1,600 of these are needed a year: each robot has eight sprung road wheel forks, and every fork's pivot tube has one bush at each end.
- Tube: 20 mm bore, 28 mm outside, 56 mm long, with a grease nipple at its middle.
- Pivot: a fixed, ground steel shoulder, 15.98 mm.
- Frame plates stand 2 mm from each end of the tube, and the fork must not rub on them.
- An O-ring, 28 × 2.5 mm, lies in that 2 mm gap and needs something to sit on.
- The fork's own plates are welded round the tube, flush with its ends; the O-ring is squeezed between them and the frame plates.
- Motion: 32 degrees to and fro. Load: about 350 N a bush.
- Mud and water; greased by hand.

A slow swing in mud with hand greasing suits a plain bronze bush, turned from phosphor bronze. It is 16 mm long, so the pressure is only 350 / (16 × 16) = 1.4 MPa, and the two bushes leave 24 mm between them in the tube as a grease store.

The outside is 20.04 mm, a press fit in the 20 mm bore. Pressing closes the inside by nearly as much, so it is turned to 16.07 mm and ends up with about 0.05 mm of play on the shoulder.

A flange, 28 mm across and 1.8 mm thick, takes side thrust and leaves 0.2 mm to the frame plate. Its rim is the O-ring's seat. A groove, 2 mm wide and 0.5 mm deep, is broached along the whole bore, so fresh grease reaches the flange and pushes the old out past the O-ring.

The part in OpenSCAD (millimetres):

```openscad
// Fork bush, drawn in its place: z runs outward from the middle of the tube, whose end is at HUB_U.

$fn = 96;

PLATE_T = 6;
PLATE_U = 30;
FORK_U = 22;
HUB_U = FORK_U + PLATE_T;
FORK_TUBE = [28, 20];
FORK_BUSH = [16.07, FORK_TUBE[1], 28, 16];  // bore, outside, flange, length
BUSH_PRESS = 0.002;  // of the seat's diameter; the bore closes by nearly as much
GREASE_GROOVE = [2, 0.5];  // width, depth
EDGE = 0.3;  // lead-in chamfer of the outer corners

// The section of a keyway in a hub.
module keyway(bore, width, depth) {
    translate([1, -width / 2])
        square([bore / 2 + depth - 1, width]);
}

// Half section of the bush, its outer corners chamfered.
module half_section(bore, outside, flange, length, edge) {
    r_bore = bore / 2;
    r_seat = outside * (1 + BUSH_PRESS) / 2;
    r_flange = flange / 2;
    start = HUB_U - length;
    end = PLATE_U - 0.2;

    polygon([
        [r_bore + edge, start],
        [r_seat - edge, start],
        [r_seat, start + edge],
        [r_seat, HUB_U],
        [r_flange - edge, HUB_U],
        [r_flange, HUB_U + edge],
        [r_flange, end - edge],
        [r_flange - edge, end],
        [r_bore + edge, end],
        [r_bore, end - edge],
        [r_bore, start + edge]
    ]);
}

// A groove leads the grease along it; the O-ring round its flange keeps water out and lets old grease pass.
module pivot_bush(bore, outside, flange, length) {
    difference() {
        rotate_extrude()
            half_section(bore, outside, flange, length, EDGE);
        linear_extrude(PLATE_U)
            keyway(bore, GREASE_GROOVE[0], GREASE_GROOVE[1]);
    }
}

pivot_bush(FORK_BUSH[0], FORK_BUSH[1], FORK_BUSH[2], FORK_BUSH[3]);
```
